This plate closes the underside of a small parachuted rover and shields its battery and motors from stones. We need five a year.

Datum: middle of the axle, x right, y forward, z up.
- It seats at z = -28 on two motor brackets, with M3 threads at (±50, ±18), and on a camera post's foot, M3 at (0, 18).
- On top it carries two battery end stops, M3 at (±38.7, -22.5), and a small box with M2 bolts at (-39, 13.2) and (-13, 13.2).
- The battery's lowest point is z = -26. Its back bulges to y = -33.5 at z = -16.5.
- A hinged tail arm, 25 mm wide where it lands, folds down from a pin at y = -43, z = 9.8, with its near face 2 mm in front of the pin. It must come to rest on this plate's rear edge, clear of the battery.
- The tyres crush on landing: at the front, stay within 40 mm of the axle. Their inner faces are at x = ±68.5.
- On landing the battery presses with 147 N.

The plate has to take knocks and a 147 N push without cracking, so I use 3 mm polycarbonate, milled from sheet. Five a year justify no tool.

It is 112 mm wide, which leaves 6 mm from the bracket screws' centres to the edge and stays clear of the tyres. The front edge is at y = 24. With the underside at z = -31, that corner is 39.2 mm from the axle, just inside the limit.

Most of the rear edge is at y = -27.5, 5 mm behind the battery stops' screws. Only a tongue 40 mm wide runs on to y = -31, where the tail arm lands. It holds the folded arm about 0.7 mm off the battery; at -27.5 the arm would press on the cells. The inside corners where the tongue starts have 2 mm radii, which suit a small cutter and spare the plastic a notch.

The M3 holes are 3.4 mm and the M2 holes 2.4 mm, so the plate can settle on both brackets before it is tightened.

The model, in build123d:

```python
"""Lower plate. Guards the battery and the motors on landing.

x and y start at the middle of the axle; z = 0 is the plate's underside, 31 mm below the axle.
"""

from build123d import *

M2_CLEAR, M3_CLEAR = 2.4, 3.4
PLATE_T = 3
FRAME_W = 112
CORNER_R, INSIDE_R = 4, 2
BRACKET_SCREW_X, BRACKET_SCREW_Y = 50, 18
BRACKET_SCREWS = [(i * BRACKET_SCREW_X, j * BRACKET_SCREW_Y) for i in (-1, 1) for j in (-1, 1)]
LOWER_FRONT, LOWER_REAR = 24, -27.5     # the front stays out of the tyres' stroke
TONGUE_W, TONGUE_REAR = 40, -31     # the folded tail lies against it, clear of the battery
BATTERY_L = 70
BATTERY_Y = -24
BATTERY_STOPS = [(i * (BATTERY_L / 2 + 3.7), BATTERY_Y + 1.5) for i in (-1, 1)]
CUTTER_AT, CUTTER_SPAN, CUTTER_BOLT_SPAN = (-26, 15.5), 14, 26
TERMINAL_Y = -2.3
POST_FOOT_Y = 18


def holes(d, points):
    """Round holes in the open sketch."""
    with Locations(*points):
        Circle(d / 2, mode=Mode.SUBTRACT)


def row(count, pitch):
    return [(k - (count - 1) / 2) * pitch for k in range(count)]


TERMINAL_HOLES, BOLT_HOLES = ([(x, TERMINAL_Y) for x in row(2, span)] for span in (CUTTER_SPAN, CUTTER_BOLT_SPAN))
TERMINALS, CUTTER_BOLTS = ([(CUTTER_AT[0] + x, CUTTER_AT[1] + y) for x, y in points] for points in (TERMINAL_HOLES, BOLT_HOLES))

with BuildPart() as plate:
    with BuildSketch() as outline:
        with Locations((0, LOWER_FRONT)):
            RectangleRounded(FRAME_W, LOWER_FRONT - LOWER_REAR, CORNER_R, align=(Align.CENTER, Align.MAX))
            RectangleRounded(TONGUE_W, LOWER_FRONT - TONGUE_REAR, 1, align=(Align.CENTER, Align.MAX))
        fillet([v for v in outline.vertices() if abs(abs(v.X) - TONGUE_W / 2) + abs(v.Y - LOWER_REAR) < 0.01], INSIDE_R)
        holes(M3_CLEAR, [*BRACKET_SCREWS, *BATTERY_STOPS, (0, POST_FOOT_Y)])
        holes(M2_CLEAR, CUTTER_BOLTS)
    extrude(amount=PLATE_T)

result = plate.part
```
